A vertical ball screw lifts a robot's arm. Its lower bearings need a housing that also fixes the screw's place on the foot plate. Heights are from the foot's top face, x and y from the screw's axis.

- Two angular contact bearings, 12 × 32 × 10 mm each, lie one on the other with their top at 60.3 mm. A retainer plate with four M4 screws on a 33 mm square clamps them.
- Thrust reaches 2,690 N at the drive's peak.
- Below them turn a locknut, 18 mm across, and a belt pulley, 55 mm across. The belt's middle is at 18 mm, and it runs off along +y.
- The foot has M6 threads on 80 × 28 mm (x × y) and seats for 5 mm dowels at x = ±40.
- A cover's inner face stands at x = −50.8.
- Belt dust must be drawn off at belt height, through an M5 hose fitting on the +x side.
- 40 a year, in a cleanroom.

The pulley sits under the bearings, so the housing is a bridge. An arch 66 mm wide and 36 high leaves 5.5 mm on each side of the pulley and is open along the belt. The legs are 14 mm thick, and the whole is 94 mm long, 3.8 mm short of the cover.

The bearing seat is 32 mm wide and 19.7 deep, so the bearings stand 0.3 mm proud and the retainer clamps them, not the housing. They rest on a shoulder with a 28 mm bore, through which the locknut passes.

Beside the seat only 14 of the 46 mm width remain, 24 mm high. As a simple beam this carries 2,690 × 66 / 4 / 1,344 = 33 MPa, which is little for 6061.

Two pressed dowels fix the place, and four M6 screws hold it. Their heads are sunk 20 mm, so that screws 50 mm long reach 10 mm into the foot. An M5 thread through one leg takes the dust hose.

It is milled from one block, so seat and sole stay true to each other.

The model, in build123d:

```python
"""Bearing housing."""

from collections import namedtuple
from build123d import *

UP, DOWN = (0, 0, 1), (0, 0, -1)
RIGHT = (1, 0, 0)
BOTH = (-1, 1)
STANDING = (Align.CENTER, Align.CENTER, Align.MIN)
HANGING = (Align.CENTER, Align.CENTER, Align.MAX)
Metric = namedtuple("Metric", "pitch clear head sink key")
METRIC = {2: Metric(0.4, 2.4, 3.8, 4.2, 1.5), 2.5: Metric(0.45, 2.9, 4.5, 5, 2), 3: Metric(0.5, 3.4, 5.5, 6, 2.5),
          4: Metric(0.7, 4.5, 7, 8, 3), 5: Metric(0.8, 5.5, 8.5, 9.5, 4), 6: Metric(1, 6.6, 10, 11, 5),
          8: Metric(1.25, 9, 13, 14.5, 6)}
TIGHT = 0.02  # off the diameter of a press seat
LEAD_IN = 0.5
NIP = 0.3
FOOT_T = 18
DOWEL_D = 5
DOWEL_LEN = 16
DOWEL_SEAT = DOWEL_LEN / 2 + 1
LIFT_BELT_Z = 36
HOUSING_L, HOUSING_W, HOUSING_H, HOUSING_ARCH = 94, 46, 60, (66, 36)
HOUSING_HOLES = (80, 28)
RETAINER_HOLES = (33, 33)
THRUST_BEARING = (12, 32, 10)
RETAINER_Z = FOOT_T + HOUSING_H + NIP
THRUST_Z = RETAINER_Z - 2 * THRUST_BEARING[2]
SINK = {"foot": 8, "top": 5.5, "rib": 6, "housing": 20, "gusset": 7, "cheek": 6.5, "block": 3, "flange": 6, "column": 5.5, "cap": 5, "hub": 4,
        "tool plate": 6, "hanger": 4, "extension": 4.5, "jaw": 3, "finger": 2.5, "pad": 2.5, "elbow stop": 6.5}


def spots(points, way=UP):
    return [Plane(p, z_dir=way).location for p in points]


def four(pitches, z=0, way=UP, at=(0, 0)):
    return spots([(at[0] + i * pitches[0] / 2, at[1] + j * pitches[1] / 2, z) for i in BOTH for j in BOTH], way)


HOUSING_DOWELS = spots([(s * HOUSING_HOLES[0] / 2, 0, 0) for s in BOTH], DOWN)
SUCTION_PORT = spots([(HOUSING_L / 2, 0, LIFT_BELT_Z - FOOT_T)], RIGHT)


def disc(d, z0, z1, mode=Mode.ADD, x=0, y=0):
    with Locations((x, y, min(z0, z1))):
        Cylinder(d / 2, abs(z1 - z0), align=STANDING, mode=mode)


def bore(d, z0, z1, x=0, y=0):
    disc(d, z0, z1, Mode.SUBTRACT, x, y)


def lead_in(places, d):
    with Locations(*places):
        Cone(d / 2, d / 2 + LEAD_IN, LEAD_IN, align=HANGING, mode=Mode.SUBTRACT)


def seat(d, floor, mouth, x=0):
    """A bore that centres something, with a lead-in at its mouth."""
    bore(d, floor, mouth, x)
    lead_in([Pos(x, 0, mouth) * Rot(X=180 * (mouth < floor))], d)


def block(xs, ys, zs, mode=Mode.ADD):
    """A box between limits; a single number is a width about the middle."""
    limits = [sorted(v) if isinstance(v, tuple) else (-v / 2, v / 2) for v in (xs, ys, zs)]
    with Locations(tuple(low for low, high in limits)):
        Box(*(high - low for low, high in limits), align=Align.MIN, mode=mode)


def notch(xs, ys, zs):
    block(xs, ys, zs, Mode.SUBTRACT)


def layer(sketch, z0, z1, mode=Mode.ADD):
    extrude(Pos(0, 0, z0) * sketch, amount=z1 - z0, dir=UP, mode=mode)


def drill(places, d, depth):
    with Locations(*places):
        Cylinder(d / 2, depth, align=HANGING, mode=Mode.SUBTRACT)


def tap(places, m, depth, blind=True):
    drill(places, m, depth)
    if blind:
        drill(places, m - METRIC[m].pitch, depth + 3 * METRIC[m].pitch)


def clear(places, m, depth, counterbore=0):
    drill(places, METRIC[m].clear, depth)
    if counterbore:
        drill(places, METRIC[m].sink, counterbore)


def oblong(length, width, r, x=0, y=0):
    with BuildSketch() as s:
        with Locations((x, y)):
            RectangleRounded(length, width, r)
    return s.sketch


with BuildPart() as p:
    layer(oblong(HOUSING_L, HOUSING_W, 2), 0, HOUSING_H)
    notch(HOUSING_ARCH[0], HOUSING_W, (0, HOUSING_ARCH[1]))
    seat(THRUST_BEARING[1], THRUST_Z - FOOT_T, HOUSING_H)
    bore(THRUST_BEARING[1] - 4, 0, HOUSING_H)
    clear(four(HOUSING_HOLES, HOUSING_H), 6, HOUSING_H, SINK["housing"])
    drill(HOUSING_DOWELS, DOWEL_D - TIGHT, DOWEL_SEAT)
    tap(four(RETAINER_HOLES, HOUSING_H), 4, 9)
    tap(SUCTION_PORT, 5, (HOUSING_L - HOUSING_ARCH[0]) / 2, blind=False)  # the belt's dust is drawn off here

result = p.part
```
